Between its rear tyres a model truck needs something to guard the end of the aluminium base plate, and fingers from that edge. The part lies on top of the plate. Two 2.9 mm tapping screws come up from below, 12 mm each side of the centreline, with 7 mm of thread; call their line zero.

The plate ends 6 mm behind it and is 42 mm wide there. A suspension mount stands 5.7 mm ahead of it. The tyres reach 27 mm behind it, with their inner faces 107 mm out, and take the hardest hits. Yours are the knocks that come between them: 100 N from behind, four times the truck's weight. Beyond that it may bend but should not break, also in frost. Keep it light. One per truck, 10,000 a year.

An open frame does this with little material. It reaches 25 mm behind the screws, 19 mm past the plate and 2 mm short of the tyres, and widens from 44 mm at the plate to 76 mm near the back.

The height is 7.5 mm throughout, enough for 7 mm of thread and stiff in bending. Bars about 3 mm wide surround the windows. A 100 N knock in the middle of either span of the rear bar gives 100 × 32 / 8 on a 3 × 7.5 mm section, 36 MPa. A rib on the centreline halves the bar's length.

Unfilled PA6 suits a part that should bend and spring back; glass filling would make it stiffer and easier to snap. Everything is drawn in one direction from the flat underside, screw holes included, so the mould only opens and shuts.

The model, in build123d:

```python
"""Rear bumper."""

from math import dist, radians, tan
from build123d import *

DRAFT = 1
PIN_DRAFT = 0.6
PILOT = 2.3
BUMPER_FOOT = (173, 12)
XY = Plane.XY
SIDES = (1, -1)


def outline(points, r=0):
    """A flat face through points; a third number is that corner's radius, else r."""
    corners = [Vector(*p[:2]) for p in points]
    turn = sum(a.cross(b).Z for a, b in zip(corners, corners[1:] + corners[:1]))
    face = Face(Wire.make_polygon(corners if turn > 0 else corners[::-1]))
    for p, corner in zip(points, corners):
        if radius := (p[2] if len(p) > 2 else r):
            face = face.fillet_2d(radius, [face.vertices().sort_by_distance(corner)[0]])
    return face


def flipped(points):
    return [(-p[0], *p[1:]) for p in reversed(points)]


def both(points):
    """Half an outline, completed about its upright middle line."""
    return points + [p for p in flipped(points) if p[0]]


def box(u0, u1, v0, v1, r=0):
    return outline([(u0, v0), (u1, v0), (u1, v1), (u0, v1)], r)


def prism(plane, sketch, start, end, draft=0):
    """The sketch drawn along the plane's normal from start to end, narrowing by the draft."""
    solids = []
    for face in sketch.faces():
        solid = Solid.extrude(face.moved(Location((0, 0, start))), (0, 0, end - start))
        if draft:
            walls = [f for f in solid.faces() if f.bounding_box().size.Z > abs(end - start) / 2]
            solid = solid.draft(walls, Plane((0, 0, start), z_dir=(0, 0, end - start)), draft)
        solids.append(solid.moved(plane.location))
    return solids


def pad(plane, sketch, start, end, draft=DRAFT):
    add(prism(plane, sketch, start, end, draft))


def cylinder(a, b, d, d_end=None):
    way = Vector(b) - Vector(a)
    plane = Plane(a, z_dir=way)
    return Solid.make_cone(d / 2, d_end / 2, way.length, plane) if d_end else Solid.make_cylinder(d / 2, way.length, plane)


def core_pin(mouth, floor, d):
    """A moulded hole, d across at its floor, which widens toward its mouth."""
    return cylinder(floor, mouth, d, d + 2 * dist(mouth, floor) * tan(radians(PIN_DRAFT)))


def cored(holes):
    add([core_pin(*hole) for hole in holes], mode=Mode.SUBTRACT)


frame = both([(22, -5, 2), (22, 6, 3), (38, 17, 3), (36, 25, 4)])
windows = [(1.5, 5.5), (18, 6.5), (34, 19), (33, 22), (1.5, 22)], [(15.5, -2), (19, -2), (19, 3), (15.5, 3)]
with BuildPart() as part:
    pad(XY, outline(frame) - [outline(w, 1) for half in windows for w in (half, flipped(half))] - box(-8.5, 8.5, -2, 2.5, 1), 0, 7.5)
    cored([((s * BUMPER_FOOT[1], 0, 7.5), (s * BUMPER_FOOT[1], 0, 0), PILOT) for s in SIDES])

result = part.part
```
